We need a seat for the warning lamp of a moored buoy, at the top of a 25 mm square tube. Datum is the tube's side facing the solar panel, at its top edge. That side has two holes for 4 mm blind rivets, 20 and 42 mm down on its centre line. The lamp is 62 mm across, stands level with the tube's top, and has an M16 stem below, fixed by a locknut 22 mm across flats; a plug 18 mm across hangs under it to 56 mm below the top. A hand may press down anywhere on the lamp with 100 N. Sun, rain and spray are constant, and 30 are made a year.

The lamp needs a level face and the tube offers an upright one, so the part is an angle, laser-cut from 3 mm 5052 and bent once, with no tool of its own.

The level leg is 60 long and 40 wide, with a 16.2 mm hole 24 mm from the tube. There the locknut's corners, 12.7 from its centre, stay 5.3 clear of the bend, which ends 6 mm from the tube. The plug hangs free beside the upright leg, and the lamp's base overlaps the tube's end by 7, which keeps the overhang short.

The upright leg is 55 long, to take both rivets, in 4.1 mm holes, with 13 mm below the lower one.

A press on the lamp's outer rim gives 100 N × 53.5 mm in the upright leg: about 99 MPa across the upper rivet hole, half the sheet's yield. Free corners are rounded by 3; the plate is tumbled and anodised.

The part in FreeCAD (millimetres):

```python
"""Beacon plate."""

import math

import FreeCAD as App
import Part
from FreeCAD import Vector

THICK = 3
BRACKET_L = 60
BRACKET_H = 55
BRACKET_W = 40
BRACKET_R = 3
SHEET_R = 3
RIVET_HOLE = 4.1
RIVETS = (20, 42)
BEACON_IN = 24
GLAND_HOLE = 16.2


def bent_angle(length, height, width, sheet, r):
    """Its leg lies on x = 0, and its top at z = 0 points to -x."""
    y = -width / 2
    c = r + sheet  # both bends share the centre (-c, -c)
    inner = r * math.sqrt(0.5) - c
    outer = c * math.sqrt(0.5) - c
    side = Part.Wire([
        Part.makePolygon([
            Vector(-c, y, 0),
            Vector(-length, y, 0),
            Vector(-length, y, -sheet),
            Vector(-c, y, -sheet),
        ]).Edges[i] for i in range(3)
    ] + [
        Part.Arc(Vector(-c, y, -sheet), Vector(inner, y, inner), Vector(-sheet, y, -c)).toShape(),
        Part.LineSegment(Vector(-sheet, y, -c), Vector(-sheet, y, -height)).toShape(),
        Part.LineSegment(Vector(-sheet, y, -height), Vector(0, y, -height)).toShape(),
        Part.LineSegment(Vector(0, y, -height), Vector(0, y, -c)).toShape(),
        Part.Arc(Vector(0, y, -c), Vector(outer, y, outer), Vector(-c, y, 0)).toShape(),
    ])
    part = Part.Face(side).extrude(Vector(0, width, 0))
    corners = [
        e for e in part.Edges
        if abs(e.CenterOfMass.y) > width / 2 - 0.01
        and (e.CenterOfMass.x < -length + 0.01 or e.CenterOfMass.z < -height + 0.01)
    ]
    return part.makeFillet(SHEET_R, corners)


def make_top_plate():
    part = bent_angle(BRACKET_L, BRACKET_H, BRACKET_W, THICK, BRACKET_R)
    for z in RIVETS:
        part = part.cut(Part.makeCylinder(RIVET_HOLE / 2, 3 * THICK, Vector(-2 * THICK, 0, -z), Vector(1, 0, 0)))
    return part


plain = make_top_plate()
# for the beacon's M16 stem
gland = Part.makeCylinder(GLAND_HOLE / 2, 3 * THICK, Vector(-BEACON_IN, 0, -2 * THICK))

result = plain.cut(gland)
Part.show(result)
```
